Two pinions on a field gantry's carriage sit on keyed motor shafts. Something has to keep each pinion, and its key, from creeping off the end.

- Shaft: 25 mm, with an M8 thread in its end, 19 mm deep; it stops 0.5 mm short of the pinion's end face
- Key: 8 mm wide, its top 15.5 mm from the axis
- Smallest pinion: tooth roots at a radius of 33.7 mm, which must stay free for the rack
- A fixed plate stands 18 mm beyond the pinion's end face; part and screw must clear it
- Spur teeth, so there is little axial force, but the drive reverses often
- Outdoors, and taken off now and then to change a pinion
- 4 a year

A thick washer under one screw does the job. The shaft ends 0.5 mm inside the pinion, so the washer bears on the pinion and clamps it, not the shaft.

Its diameter is 31 mm: the radius of 15.5 mm just reaches the top of the key and shuts it in, and stays far inside the tooth roots.

I sink the screw's head. An M8 countersunk screw then ends flush with the washer, and 12 mm stay free in front of the fixed plate. The sink is 18 mm wide and leaves 1.5 mm of straight 9 mm hole, so the washer is 6 mm thick. A 20 mm screw still gets 13.5 mm of thread in the shaft.

Four a year are turned from stainless bar, countersunk, parted off and faced. Bare stainless has no coating to chip when the screw is undone.

The model, in build123d:

```python
"""End washer."""

from build123d import *

CLEAR = {3: 3.4, 4: 4.5, 5: 5.5, 6: 6.6, 8: 9, 10: 11, 12: 13.5, 16: 17.5, 20: 22}  # clearance holes by thread
END_WASHER_D, END_WASHER_T, END_WASHER_SINK = 31, 6, 9


def outline(points, radius=0):
    """A polygon, with its corners rounded."""
    with BuildSketch() as sketch:
        add(Face(Wire.make_polygon(points)))
        if radius:
            fillet(sketch.vertices(), radius)
    return sketch.sketch


def turned(profile, mode=Mode.ADD):
    """A profile of (radius, z), revolved about z."""
    revolve(outline(profile).face().moved(Plane.XZ.location), Axis.Z, mode=mode)


d = END_WASHER_D

with BuildPart() as p:
    r, hole, sink = d / 2, CLEAR[8] / 2, END_WASHER_SINK
    turned([(hole, 0), (r, 0), (r, END_WASHER_T - 0.5), (r - 0.5, END_WASHER_T), (sink, END_WASHER_T), (hole, END_WASHER_T - sink + hole)])

result = p.part
```
